Needed: the cross members of a platform dolly, four to each dolly and 400 a year. They tie two side rails together and hold up the deck.

- The rails' inner faces are 398 mm apart. Rails are 30 mm high, and the deck lies flat on rails and cross members alike.
- A person standing on the deck can put 1,000 N on the middle of one member.
- A robot's frame stands on the deck over two of the four. M6 bolts come down through the deck at −190 and +170 mm from the member's middle, on its centreline, and pull up with 600 N each.
- Their nuts are put on from below, with the dolly assembled.
- The members are welded to the rails. Use is indoors, on dusty floors.
- At work the dolly stands on four levelling feet. They are fixed to the rails' outer sides, in line with the two outermost members: 91 mm beyond the member's end on the −190 side, and 74 mm beyond the other.

The 30 mm height is given, and the ends are to be welded, so I use 40 × 30 S235 tube with a 4 mm wall, sawn square at 398 mm. The worst place for a person is the middle of an outermost member, 290 and 273 mm from its two feet. That gives 1,000 × 290 × 273 / 563 = 141 N m, if the other members take no share. On a modulus of 3,900 mm³ that is 36 MPa.

The M6 bolts pass 6.6 mm holes in the top wall. Under each is a 16 mm hole in the bottom wall, through which nut and socket reach the top wall's inside. All four members are drilled alike, though only two take bolts, so there is one part to saw, stock and weld.

The bolt at −190 is only 9 mm from the tube's end. Its access hole leaves 1 mm of bottom wall there, so the weld under that end has to stop on either side of the hole. The top and side welds carry the joint. The foot beyond it brings 1,000 × 273 / 563 × 91 mm = 44 N m there. The two side welds alone, 22 mm long on the flat of the rail and with a 3 mm throat, have a modulus of 2 × 3 × 22² / 6 = 484 mm³, which makes 91 MPa. The top weld fills the groove at the rail's rounded corner and is ground flush, so that the deck lies flat.

The part in build123d (millimetres):

```python
"""Dolly cross tube."""

import math
from typing import NamedTuple
from build123d import *

LEAD_IN = 0.5
PITCH = {3: 0.5, 4: 0.7, 5: 0.8, 6: 1, 8: 1.25, 10: 1.5, 12: 1.75, 16: 2, 9.525: 1.588}  # with 3/8-16 UNC
CLEAR = {3: 3.4, 4: 4.5, 5: 5.5, 6: 6.6, 8: 9, 12: 14}
Y = Vector(0, 1, 0)
Z = Vector(0, 0, 1)


class Holes(NamedTuple):
    """Like holes. way points out of the work; kind is through, tap, tap through, ream, sink (flat floor) or seat (a fit, with a lead-in)."""
    points: list
    way: Vector
    d: float
    depth: float
    kind: str = "through"


def grid(us, vs):
    return [(u, v) for u in us for v in vs]


def on_y(y, points=((0, 0),)):
    return [Vector(x, y, z) for x, z in points]


def on_z(z, points=((0, 0),)):
    return [Vector(x, y, z) for x, y in points]


RAIL_W, RAIL_H = 60, 30
TUBE_WALL, DOLLY_WALL = 5, 4  # of the frame's and the dolly's tubes
RAIL_X, RAIL_Y = (-193, 265), (-285, 575)
CROSS_W = 40
CROSS_LENGTH, DOLLY_MIDDLE = RAIL_X[1] - RAIL_X[0] - RAIL_W, sum(RAIL_X) / 2
DECK_SCREW_INSET, DECK_SCREW_Y = 14.5, (-158, 448)
SOCKET = 28
SOCKET_LENGTH = 55
SOCKET_WALL = 2
FRAME_X = 26
FRAME_LENGTH = 600
TUBE = 40
CAP_SHEET = 3
JACK_X = (FRAME_LENGTH - TUBE) / 2
TIE_X = 180
LASH_X = 227
JACK_HOLE = 13
LONG_TUBE_HOLES = {
    "jack screws": Holes(on_z(TUBE / 2, grid((-JACK_X, JACK_X), (0,))), Z, JACK_HOLE, TUBE),
    "tie bolt access": Holes(on_z(TUBE / 2, grid((-TIE_X, TIE_X), (0,))), Z, 11, TUBE_WALL),
    "tie bolts": Holes(on_z(-TUBE / 2, grid((-TIE_X, TIE_X), (0,))), -Z, CLEAR[6], TUBE_WALL),
    "lashing eyes": Holes(on_y(-TUBE / 2, grid((-LASH_X, LASH_X), (0,))), -Y, CLEAR[8], TUBE)}
RAIL_MIDDLE = sum(RAIL_Y) / 2
RAIL_SCREWS = grid([y - RAIL_MIDDLE for y in DECK_SCREW_Y], (-DECK_SCREW_INSET,))
CROSS_SCREWS = [(FRAME_X + side * TIE_X - DOLLY_MIDDLE, 0) for side in (-1, 1)]
RAIL_HOLES = {
    "deck screws": Holes(on_z(RAIL_H / 2, RAIL_SCREWS), Z, CLEAR[8], DOLLY_WALL),
    "nut access": Holes(on_z(-RAIL_H / 2, RAIL_SCREWS), -Z, 20, DOLLY_WALL)}
CROSS_HOLES = {
    "tie bolts": Holes(on_z(RAIL_H / 2, CROSS_SCREWS), Z, CLEAR[6], DOLLY_WALL),
    "nut access": Holes(on_z(-RAIL_H / 2, CROSS_SCREWS), -Z, 16, DOLLY_WALL)}


def tap_drill(d):
    return round(d - PITCH[d], 1)


def drilled_depth(holes):
    """Full-diameter depth of the drill under a blind thread or reamed hole."""
    return holes.depth + (2.5 * PITCH[holes.d] if holes.kind == "tap" else 1 if holes.kind == "ream" else 0)


def bore(table):
    """Cuts a table of holes into the part that is being built."""
    for holes in table.values():
        r, over = holes.d / 2, 0.01 if holes.kind == "seat" else 1
        floor = holes.depth + (0.5 if "through" in holes.kind else 0)
        mouth = [(r + LEAD_IN + over, over), (r, -LEAD_IN)] if holes.kind == "seat" else [(r, over)]
        foot = [(r, -floor), (0, -floor)]
        if holes.kind in ("tap", "ream"):
            core = (tap_drill(holes.d) if holes.kind == "tap" else holes.d - 0.2) / 2
            foot = [(r, -floor), (core, -floor), (core, -drilled_depth(holes)), (0, -drilled_depth(holes))]
        tool = turned([(0, over), *mouth, *foot])
        add([Plane(p, z_dir=holes.way).location * tool for p in holes.points], mode=Mode.SUBTRACT)


def broken(profile):
    """The (r, z) corners of a turned profile; a third number is the size of a chamfer."""
    points = []
    for before, p, after in zip(profile[-1:] + profile, profile, profile[1:] + profile[:1]):
        for other in (before, after) if len(p) > 2 else ():
            share = p[2] / math.dist(p[:2], other[:2])
            points.append((p[0] + (other[0] - p[0]) * share, p[1] + (other[1] - p[1]) * share))
        points += [p] * (len(p) == 2)
    return points


def turned(profile):
    with BuildPart() as part:
        with BuildSketch(Plane.XZ):
            Polygon(*broken(profile), align=None)
        revolve(axis=Axis.Z)
    return part.part


ALONG_X = Plane.YZ  # a sketch's (u, v) are (Y, Z)


def tube_corner(wall):
    return max(wall, 3)


def box_tube(length, width, height, wall, holes):
    with BuildPart() as piece:
        with BuildSketch(ALONG_X):
            RectangleRounded(width, height, tube_corner(wall))
            if tube_corner(wall) > wall:
                RectangleRounded(width - 2 * wall, height - 2 * wall, tube_corner(wall) - wall, mode=Mode.SUBTRACT)
            else:
                Rectangle(width - 2 * wall, height - 2 * wall, mode=Mode.SUBTRACT)
        extrude(amount=length / 2, both=True)
        bore(holes)
    return piece.part


TUBES = {  # length, width, height, wall, holes
    "Frame long tube": (FRAME_LENGTH - 2 * CAP_SHEET, TUBE, TUBE, TUBE_WALL, LONG_TUBE_HOLES),
    "Dolly rail": (RAIL_Y[1] - RAIL_Y[0], RAIL_W, RAIL_H, DOLLY_WALL, RAIL_HOLES),
    "Dolly cross tube": (CROSS_LENGTH, CROSS_W, RAIL_H, DOLLY_WALL, CROSS_HOLES),
    "Stake socket": (SOCKET_LENGTH, SOCKET, SOCKET, SOCKET_WALL, {})}

result = box_tube(*TUBES['Dolly cross tube'])
```
